- Lower skin of a quadcopter's frame. It clamps four arm roots against an upper plate, 2.5 mm thick and 6 mm above it, and carries the nose cage and tail parts.
- Datum: craft's centre, x sideways, y rearward.
- M3 screws at (±15.25, ±15.25), (±25.5, ±20), (±13, ±27) and (±13, -70); M2 at (±11.5, 50.7).
- Assembly jig pins, 3 mm, at (±10, ±10) and in the ±25.5 holes.
- Two upright webs, 2 mm thick, at x = ±13, stand on tabs 6 mm long at y = -53.7 and -37.7.
- Two printed rails lie on the tail, one on each M2 screw. Each has two bosses, 1.2 mm high, which stand in the plate's outer tail windows (`BAY_WINDOW`) with 0.2 mm play all round and keep the rail from turning.
- A cable tie, 2.5 mm wide, wraps the tail at y = 46 and must not slip off its end.
- Each motor, at (±88.5, ±69.5), lifts with 20 N.
- Capacitors above it need moving air.
- Dry weather, dust, gravel landings. 400 a year.

This is a flat part with many holes and no height, so I rout it from phenolic laminate, which also insulates under the electronics.

The two motors on one side bend the frame by 2 × 20 × 88.5 = 3,540 N mm. Over 8.5 mm between the plates' middles that is 416 N of tension here. Through the 32 mm left between the hub windows, 2.5 mm thick, it is about 5 MPa. Strength therefore leaves room for windows, which save mass and let air reach the capacitors.

The hub spreads to 64 mm to hold the arm screws, while the nose is only 33 mm wide. At the tail a waist 29 mm wide keeps the cable tie from slipping off.

The tab slots are 2.2 x 6.2 mm. A round cutter can't leave square corners, so each corner has a relief of 0.8 mm radius, and the tabs seat fully.

The model, in build123d:

```python
"""Bottom plate."""

from build123d import *

CORNERS = [(-1, 1), (-1, -1), (1, 1), (1, -1)]  # rotors 1 to 4: rear right, front right, rear left, front left
SIDES = (1, -1)
BOTTOM_T = 2.5
WEB_T = 2
M2_CLEAR = 2.2
M3_CLEAR = 3.2
STACK = (15.25, 15.25)  # 30.5 mm flight stack pattern
SPARE_STACK = (10, 10)  # 20 mm flight stack pattern
ARM_BOLT = (25.5, 20)
POST = (13, 27)
CAGE_X = 13
CAGE_FRONT_Y = -70
RAIL_SCREW = (11.5, 50.7)
BAY_Y = RAIL_SCREW[1]  # middle of the transmitter bay
EDGE_R, WINDOW_R, RELIEF_R = 1.6, 0.8, 0.8
HUB_EDGE = [(18.5, -28), (23.5, -28), (27.5, -26.5), (32.5, -18.5), (22, -5.5), (22, 5.5), (32.5, 18.5), (27.5, 26.5), (23.5, 28), (18.5, 28)]
BAY_EDGE = [(15.5, 30.5), (15.5, 34.5), (16.5, 37), (16.5, 42), (14.5, 44.5), (14.5, 56.5), (16.5, 59.5), (16.5, 64)]
NOSE_EDGE = [(8, -71.5), (11, -75), (16.5, -75), (16.5, -64), (15.2, -62), (15.2, -58.5), (16.5, -57), (16.5, -50), (15.2, -48.5), (15.2, -42.5), (16.5, -41), (16.5, -30)]
BOTTOM_EDGE = NOSE_EDGE + HUB_EDGE + BAY_EDGE + [(15.5, 69.5), (7.5, 69.5), (4.5, 66)]
NOSE_WINDOW = [(2.2, -60.5), (7, -66), (9.2, -63.5), (4.8, -57.5), (4.8, -51), (2.2, -51)]
NOSE_EYE = [(0, -45), (2.3, -42.5), (2.3, -38), (0, -35.5), (-2.3, -38), (-2.3, -42.5)]
TIE_SLOT, TIE_SLOT_SIZE = (4, -46.5), (3.8, 2)
HUB_WINDOW = [(2.6, 15), (8.7, 21.3), (6.3, 25), (6.3, 27.5), (7.8, 31), (4.8, 34.2), (2.6, 31.5)]
BAY_WINDOW = [(15, 14.8), (11.5, 15), (10, 12.2), (7.5, 11.2), (8, 7.7), (11.5, 7.7), (15, 11.7)]  # about the bay's middle
BAY_VENT = [(2.2, 9.3), (2.2, 5), (4.5, 2.3), (9, 2.3), (9, 4.3), (5.7, 4.5), (4.2, 6.3), (4.2, 9.3)]
TAB_YS, TAB_L, TAB_PLAY = (-53.7, -37.7), 6, 0.2


def both(half):
    """The whole outline of a half that runs along +x."""
    return half + [(-x, y) for x, y in reversed(half)]


def pair(point):
    return [(s * point[0], point[1]) for s in SIDES]


def four(point):
    return [(sx * point[0], sy * point[1]) for sx, sy in CORNERS]


def flipped(points, sx=1, sy=1, dy=0):
    return [(sx * x, sy * y + dy) for x, y in points]


def shape(points, radius=0):
    """A face through the points, with its corners rounded."""
    area = sum(a[0] * b[1] - a[1] * b[0] for a, b in zip(points, points[1:] + points[:1]))
    with BuildSketch(mode=Mode.PRIVATE) as sketch:
        Polygon(*(points if area > 0 else points[::-1]), align=None)
        if radius:
            fillet(sketch.vertices(), radius)
    return sketch.sketch


def drill(places, diameter):
    with Locations(*places):
        Circle(diameter / 2, mode=Mode.SUBTRACT)


with BuildPart() as plate:
    with BuildSketch():
        add(shape(both(BOTTOM_EDGE), EDGE_R))
        add(shape(NOSE_EYE, WINDOW_R), mode=Mode.SUBTRACT)
        for sx in SIDES:
            add(shape(flipped(NOSE_WINDOW, sx), WINDOW_R), mode=Mode.SUBTRACT)
            for sy in SIDES:
                add(shape(flipped(HUB_WINDOW, sx, sy), WINDOW_R), mode=Mode.SUBTRACT)
                add(shape(flipped(BAY_WINDOW, sx, sy, BAY_Y), WINDOW_R), mode=Mode.SUBTRACT)
                add(shape(flipped(BAY_VENT, sx, sy, BAY_Y), WINDOW_R), mode=Mode.SUBTRACT)
        with Locations(*pair(TIE_SLOT)):
            SlotOverall(*TIE_SLOT_SIZE, mode=Mode.SUBTRACT)
        # Slots for the webs' tabs, with a drilled relief in each corner.
        with Locations(*[p for y in TAB_YS for p in pair((CAGE_X, y))]):
            Rectangle(WEB_T + TAB_PLAY, TAB_L + TAB_PLAY, mode=Mode.SUBTRACT)
            with GridLocations(WEB_T - RELIEF_R, TAB_L - RELIEF_R, 2, 2):
                Circle(RELIEF_R, mode=Mode.SUBTRACT)
        drill(four(STACK) + four(SPARE_STACK) + four(ARM_BOLT) + four(POST) + pair((CAGE_X, CAGE_FRONT_Y)), M3_CLEAR)
        drill(pair(RAIL_SCREW), M2_CLEAR)
    extrude(amount=BOTTOM_T)

result = plate.part
```
